An air cylinder swings each of the four end hooks of a slab gripper through 70 degrees, and this short lever takes its force into the hook; 120 a year, in wet dust. Measured from the hook's pivot with the hook open, the cylinder's 10 mm pin sits 32 mm outward and 58 mm below, in a fork with a 10.3 mm slot that is 30 mm deep behind the pin. The hook is 25 mm thick, with a round boss of 24 mm radius about the pivot and, outward of it, a straight lower edge 10 mm above the pivot; the cylinder pulls with 415 N and pushes with 482 N.

The pin lies 68 mm below the hook's edge, so the lever is a small cantilever whose root decides its width.

It is S235 plate, 8 mm thick, which leaves about 1 mm to each side in the fork. The eye has an 11 mm radius round the 10 mm hole, and straight sides run from it to a root 26 mm wide. The full push, taken square to the lever, gives 482 N × 68 mm = 33 N m there, or 36 MPa.

The root is set off outward and starts 28 mm from the pivot. The boss ends at 22 mm at that height, so the weld lies wholly on the straight edge.

The outline is laser cut. The pin's hole is left out of the blank, and is drilled and reamed only after welding, in a jig that locates on the pivot's bore, which puts it in the right place relative to the pivot.

The model, in build123d:

```python
"""Hook lever, drawn about its pin's hole, with x outward and y up as the open hook has them; HOOK_LINE and LEVER_PIN are measured from the hook's pivot."""

from math import acos, atan2, cos, degrees, hypot, radians, sin
from build123d import *

HOOK_W = 32
HOOK_LINE = ((0, 26), (203, 26), (318, -18), (272, -143))
LEVER_PIN = (32, -58)
LEVER_T = 8
EYE_R = 11
PIN_D = 10


def polar(radius, angle):
    return radius * cos(radians(angle)), radius * sin(radians(angle))


def eye_plate(radius, hole, thickness, left, right):
    """A lug round a reamed eye; its sides run from the eye's rim to the two corners of its welded edge."""
    def touch(corner, side):
        return polar(radius, degrees(atan2(corner[1], corner[0])) + side * degrees(acos(radius / hypot(*corner))))

    a, b = touch(left, 1), touch(right, -1)
    with BuildPart() as part:
        with BuildSketch():
            with BuildLine():
                Polyline(b, right, left, a)
                ThreePointArc(a, (0, -radius), b)
            make_face()
        extrude(amount=thickness / 2, both=True)
        Hole(hole / 2)
    return part.part


high = HOOK_LINE[0][1] - HOOK_W / 2 - LEVER_PIN[1]

result = eye_plate(EYE_R, PIN_D, LEVER_T, (-4, high), (22, high))
```
